Air must not pass a polished 2.85 mm steel piston in a hand pipette, which slides up to 21.6 mm a stroke, hundreds of times a day and without grease; this part seals it, and 50,000 are needed a year. It rests on the flat floor of a 10 mm chamber, in which a 7.7 mm opening leads into a 45° seat that narrows to 4.8 mm, and an EPDM O-ring of 3.3 mm bore and 1.5 mm cord lies in that seat to seal outward and to press the part onto the piston as it wears. A spring-loaded sleeve holds it down with 17 to 26 N, or 40 N under a careless thumb, the piston enters from above with a 2 mm point, and the return spring has only 3.5 N to lift the piston against the drag; water and ethanol vapour reach it, and it must stand the autoclave at 121 °C.

Low drag without grease decides the material: PTFE, which also stands the autoclave. It doesn't flow like other plastics in a mould, so the part is turned from rod.

A flange, 9.4 mm across and 0.8 mm thick, lies on the chamber's floor. It covers about 23 mm² there, so even 40 N gives only 1.8 MPa and PTFE creeps little. Under it hangs a sleeve 3.4 mm across and 1.3 mm long, which carries the O-ring.

Little but a land 0.4 mm long touches the piston. Its bore is 2.8 mm, a press of 0.05 mm, and the rest of the sleeve is relieved to 2.95 mm to keep the drag down. I estimate 1.5 N, to be tested. The land lies level with the middle of the O-ring, and the wall there is only 0.3 mm, so the ring can close it as it wears. Between flange, sleeve and seat the ring has room for 1.26 mm of its 1.5 mm cord, a squeeze of 16%.

The mouth opens to 3.8 mm and ramps lead onto the land, so the piston's point finds its way without cutting it.

The model, in OpenSCAD:

```openscad
// Seal. The O-ring closes its thin sleeve on the piston as the land wears, and seals outward.

$fn = 96;

SEAL_D = 9.4;
SEAL_H = 0.8;
SEAL_SLEEVE_D = 3.4;
SEAL_SLEEVE_L = 1.3;
GLAND_D = 7.7;
SEAL_BORE = 2.8;
SEAL_LAND = 0.4;
SEAL_RELIEF = 2.95;
SEAL_RAMP = 0.25;
SEAL_MOUTH = 3.8;
SEAL_RING_DROP = (GLAND_D - SEAL_SLEEVE_D) / 2 / (2 + sqrt(2));  // the ring's place between flange, sleeve and 45 degree seat, squeezed 16%

// From the flange down, as [radius, z]: a lead-in, and between two ramps the land, level with the O-ring.
function seal_bore() =
    let (
        relief = SEAL_RELIEF / 2,
        land = SEAL_BORE / 2,
        top = SEAL_LAND / 2 - SEAL_RING_DROP,
        foot = -SEAL_LAND / 2 - SEAL_RING_DROP
    )
    [
        [SEAL_MOUTH / 2, SEAL_H],
        [relief, 0.1],
        [relief, top + SEAL_RAMP],
        [land, top],
        [land, foot],
        [relief, foot - SEAL_RAMP],
        [relief, -SEAL_SLEEVE_L]
    ];

module seal() {
    r = SEAL_D / 2;
    sleeve = SEAL_SLEEVE_D / 2;
    rotate_extrude()
        polygon(concat(
            seal_bore(),
            [[sleeve, -SEAL_SLEEVE_L], [sleeve, 0], [r, 0], [r, SEAL_H]]
        ));
}

seal();
```
